Under a survey drone's flat belly, this housing fills the space between two battery packs, holds their plugs and braces the payload's posts. Sizes run from the hull's middle (x aft, y sideways) and down from the belly. Four M4 posts, 65 mm long, end 51 mm down at x -68, y ±28 and x 39, y ±19; the payload bolted below them pushes sideways with 68 N. The packs, 57 mm deep, have front faces at x -43, inner faces at y ±27.5 and outer faces at ±68.5, with finger grips from x 54 aft. Their plugs sit at y ±37, 6 to 26 mm down, each with a neck 10.1 mm wide and 3.2 mm long between two flanges, which sits in a wall. Lugs 2.5 mm deep under the belly have outer faces at y ±25.25 and x -80.25 and 48.25. A 32 x 40 x 10 mm sensor at x -5 looks down through four 12 mm eyes, at ±8 and ±11 mm from its middle; it sees only when the payload and its mount plate are both off the posts. A 4 mm lead enters from the front in a grommet for a 12.5 mm hole. 1,000 a year, in dust and drips.

Left free, each post would take 17 N x 65 mm = 1.1 N m at its M4 stud, over 300 MPa. A closed-sided box ties their lower ends together and passes the side load to the belly's lugs, which fit inside its rim with 0.15 mm of play, and 0.08 mm at their tips because of the draft.

The plan is a T. The spine is 54 mm wide at the rim, 0.5 mm clear of each pack, and stops at x 50, short of the finger grips. The head is 135 mm wide and its rear wall carries the plugs. Their slots are open at the rim, so each plug slides in from above. Its neck is 1.6 mm longer than the wall is thick, so glue fills the gap and fixes it. Above each plug the slot alone would leave an opening, 11 mm wide and 6 mm high, for dust and drips. A block of closed-cell foam fills it, 12 mm wide, 8 mm high and 4 mm long: it is stuck on the plug, flush with the wall's outside, and the belly squeezes it to 6 mm. Drips that still get in leave through a 5 mm hole in the head's floor at x -60, y 0, as water easily bridges a 3 mm one. The mount plate hangs 8 mm below the floor, so it doesn't shut the hole.

At 1,000 a year a moulding in glass-filled nylon pays. Walls and floor are 1.6 mm, with 1.5 degrees of draft towards the floor. The floor lies against the post ends and is clamped there through four 4.5 mm holes, by the same screws that carry the mount plate. For a flight with the plate off, four M4 x 10 screws with 1 mm washers must take their place, or nothing holds the housing up; the plate's own, 25 mm long, would bottom in the posts before they clamp the floor. The 12.5 mm lead hole faces forward, across the mould's draw, so it is drilled afterwards. The head's two slanted corners carry four ribs each.

The model, in build123d:

```python
"""Keel. The battery bay: a head as wide as the hull, which the packs plug into, and a spine that carries the downward sensors.
x and y run from the hull's middle; z runs up from the ground, and the belly lies at z 234."""

import functools
import math
from build123d import *

def both(x, y):
    return [(x, y), (x, -y)]


def four(x, y, at=0):
    return both(at + x, y) + both(at - x, y)


def tan(degrees):
    return math.tan(math.radians(degrees))


CUT = Mode.SUBTRACT
CLEAR = {2: 2.4, 2.5: 2.9, 3: 3.4, 4: 4.5, 6: 6.6}  # clearance drills
WALL = 1.6
DRAFT = 1.5
BELLY_Z = 234
CHASSIS_Z = 248
POSTS = both(-68, 28) + both(39, 19)
POST_LENGTH = 65
BATTERY_LEADS = both(-52, 37)
GROMMET_HOLE = 12.5
KEEL_Z = CHASSIS_Z - POST_LENGTH - WALL
KEEL_FRONT, KEEL_STEP, KEEL_REAR, KEEL_HEAD, KEEL_SPINE = -82, -44, 50, 67.5, 27  # it ends short of the batteries' grips
KEEL_CHEEK, KEEL_RIBS, KEEL_RIB_PITCH = (-68, 46), 4, 4.5  # x and y at which the head's corner faces leave its side and its front
DOWN_X, DOWN_EYES = -5, four(8, 11)  # for flights with the payload and its mount plate off the posts: both cover the eyes, and only the payload gives height and position itself
SOCKET_Z = 208
RING_LEAD_Z = 193
DRAIN_D, DRAIN = 5, (-60, 0)  # in the head's floor; water easily bridges a smaller hole
AXIAL = Plane.YZ.location  # lays a piece's z along x


def on(points, z, frame=Pos(), turn=Pos()):
    return [frame * Pos(x, y, z) * turn for x, y in points]


def level(z):
    return Plane.XY.offset(z)


def outline(points, plane=Plane.XY, radius=0):
    with BuildSketch(plane) as sketch:
        Polygon(*points, align=None)
        if radius:
            fillet(sketch.vertices(), radius)
    return sketch.sketch


def pad(x, y, length, width, radius=0, plane=Plane.XY):
    with BuildSketch(plane) as sketch, Locations((x, y)):
        RectangleRounded(length, width, radius) if radius else Rectangle(length, width)
    return sketch.sketch


def mirrored(points):
    return points + [(x, -y) for x, y in reversed(points)]


def rounds(d, z0, z1, at=((0, 0),), mode=Mode.ADD, d1=None):
    """Bosses or holes from z0 up to z1 at each place; d1 gives them draft."""
    stand = (Align.CENTER, Align.CENTER, Align.MIN)
    with Locations(*at), Locations((0, 0, z0)):
        if d1 is None:
            Cylinder(d / 2, z1 - z0, align=stand, mode=mode)
        else:
            Cone(d / 2, d1 / 2, z1 - z0, align=stand, mode=mode)


@functools.cache
def keel_skin(wall=0):
    def plan(z):
        i = wall + (BELLY_Z - z) * tan(DRAFT)
        return outline(mirrored([(KEEL_REAR - i, KEEL_SPINE - i), (KEEL_STEP - i, KEEL_SPINE - i), (KEEL_STEP - i, KEEL_HEAD - i),
                                 (KEEL_CHEEK[0] + i / 2, KEEL_HEAD - i), (KEEL_FRONT + i, KEEL_CHEEK[1] - i / 3)]), level(z), 2.5)
    with BuildPart() as skin:
        loft([plan(KEEL_Z + wall), plan(BELLY_Z)])
        if not wall:
            fillet(skin.edges().group_by(Axis.Z)[0], 1.5)
    return skin.part


machined = True

with BuildPart() as keel:
    add(keel_skin())
    for s in (1, -1):
        side, front = Vector(KEEL_CHEEK[0], s * KEEL_HEAD, BELLY_Z), Vector(KEEL_FRONT, s * KEEL_CHEEK[1], BELLY_Z)
        cheek, drop = Plane((side + front) / 2, x_dir=(side - front) * s), BELLY_Z - KEEL_Z - 6
        for k in range(KEEL_RIBS):
            at = (k - (KEEL_RIBS - 1) / 2) * KEEL_RIB_PITCH
            loft([pad(at, 0, 1.9, 2, 0, cheek), pad(at, -drop * tan(DRAFT), 1, 2, 0, cheek.offset(-drop))])
    add(keel_skin(WALL), mode=CUT)
    for _, y in BATTERY_LEADS:  # a foam block shuts each slot above its plug
        extrude(outline([(y - 5.1, SOCKET_Z), (y + 5.1, SOCKET_Z), (y + 5.5, BELLY_Z), (y - 5.5, BELLY_Z)], Plane.YZ.offset(KEEL_STEP - 4)), 5, mode=CUT)
    rounds(CLEAR[4], KEEL_Z, KEEL_Z + WALL, POSTS, CUT)
    rounds(DRAIN_D, KEEL_Z, KEEL_Z + WALL, [DRAIN], CUT)
    rounds(12.3, 0, WALL, on(DOWN_EYES, KEEL_Z, Pos(DOWN_X, 0)), CUT)
    if machined:
        rounds(GROMMET_HOLE, KEEL_FRONT, KEEL_FRONT + 6, on([(0, RING_LEAD_Z)], 0, AXIAL), CUT)

result = keel.part
```
